- Screw lid for the 10 litre tank of a spraying drone, opened at every refill by a wet, gloved hand.
- Datum: the neck's top face. The neck has an outside thread, M88 x 3, down to 14 below it, and a shoulder at 20 below.
- The sealing land runs from 70 to 81 across.
- A strainer's flange, 77 across, stands 1.5 above the land.
- The gasket is a flat ring, 88.5 by 78 and 2.0 thick, to be squeezed to 1.7. It must stay in the lid.
- Air has to enter as 2.3 litres a minute are pumped out, but no liquid may splash out. A 12 mm umbrella valve with a 3 mm stem does this.
- Crop chemicals and sun; 500 a year.

Polypropylene stands the chemicals and moulds well. Sun makes the plain grade brittle, so it has to be a black, UV-stabilised one. At 500 a year I don't want an unscrewing core in the tool, so the lid is moulded as a plain cup and its inside and thread are turned afterwards.

The thread is 12.5 long and engages the neck for about three and a half turns. Above it, a groove 88.4 across and 5 high takes the gasket, which springs in behind the thread and stays there. With the gasket at 1.7, the roof clears the strainer's flange by 0.2 and the rim stays 4 above the shoulder.

The roof is 2.5 thick, with a raised bead round it for stiffness. The skirt is about 3 thick. Twenty-four round ribs bring the lid to 96 across and give a wet glove its grip.

In the middle, a 3 mm hole holds the valve, and four 2 mm holes lie under its skirt. They pass the air at about 3 m/s, which hardly lowers the tank's pressure.

The model, in OpenSCAD:

```openscad
/* Filler cap, open side down. z = 0 is its rim; the neck's top face lies at z = 15.8 once the gasket is squeezed. The gasket sits in the thread's run-out. */

$fn = 96;
ROUND_FN = 360;
eps = 0.01;

NECK_D = 88;
CAP_D = 94;
CAP_H = 20;
CAP_WALL = 2.5;
CAP_RIBS = 24;
CAP_RIB_D = 3.5;
CAP_THREAD = 12.5;
CAP_DRAFT = 1;
CAP_FILLET = 2;
// four holes under an umbrella valve
VENT_HOLE = 3;
AIR_HOLE = 2;
AIR_HOLE_R = 4;
GASKET_D = 88.5;

CAP_ROOF = CAP_H - CAP_WALL;
CAP_GROOVE = GASKET_D - 0.08;

// A drafted round boss, up from the current place.
module boss(d, height, draft) {
    cylinder(h = height, r1 = d / 2, r2 = d / 2 - height * tan(draft));
}

// The drafted body with its rounded top edge and bead.
module cap_body() {
    fillet_z = CAP_H - CAP_FILLET;
    fillet_r = CAP_D / 2 - fillet_z * tan(CAP_DRAFT) - CAP_FILLET / cos(CAP_DRAFT);
    steps = 24;

    rotate_extrude($fn = ROUND_FN)
        polygon(concat(
            [[0, 0], [CAP_D / 2, 0]],
            [for (i = [0 : steps])
                let (a = CAP_DRAFT + (90 - CAP_DRAFT) * i / steps)
                [fillet_r + CAP_FILLET * cos(a), fillet_z + CAP_FILLET * sin(a)]],
            // a stiffening bead
            [[CAP_D / 2 - 3.5, CAP_H],
             [CAP_D / 2 - 4, CAP_H + 1.2],
             [CAP_D / 2 - 6.5, CAP_H + 1.2],
             [CAP_D / 2 - 7, CAP_H]],
            [[0, CAP_H]]
        ));
}

module filler_cap_outside() {
    difference() {
        union() {
            cap_body();
            for (i = [0 : CAP_RIBS - 1])
                rotate([0, 0, i * 360 / CAP_RIBS])
                    translate([CAP_D / 2 - 0.6, 0, 0])
                        boss(CAP_RIB_D, CAP_H - 3, CAP_DRAFT);
        }
        translate([0, 0, -eps])
            cylinder(h = 2 * CAP_H, d = VENT_HOLE);
        for (a = [0 : 90 : 270])
            rotate([0, 0, a])
                translate([AIR_HOLE_R, 0, -eps])
                    cylinder(h = 2 * CAP_H, d = AIR_HOLE);
    }
}

difference() {
    filler_cap_outside();
    rotate_extrude($fn = ROUND_FN)
        polygon([
            [0, -eps],
            [NECK_D / 2, -eps],
            [NECK_D / 2, CAP_THREAD],
            [CAP_GROOVE / 2, CAP_THREAD],
            [CAP_GROOVE / 2, CAP_ROOF],
            [0, CAP_ROOF]
        ]);
}
```
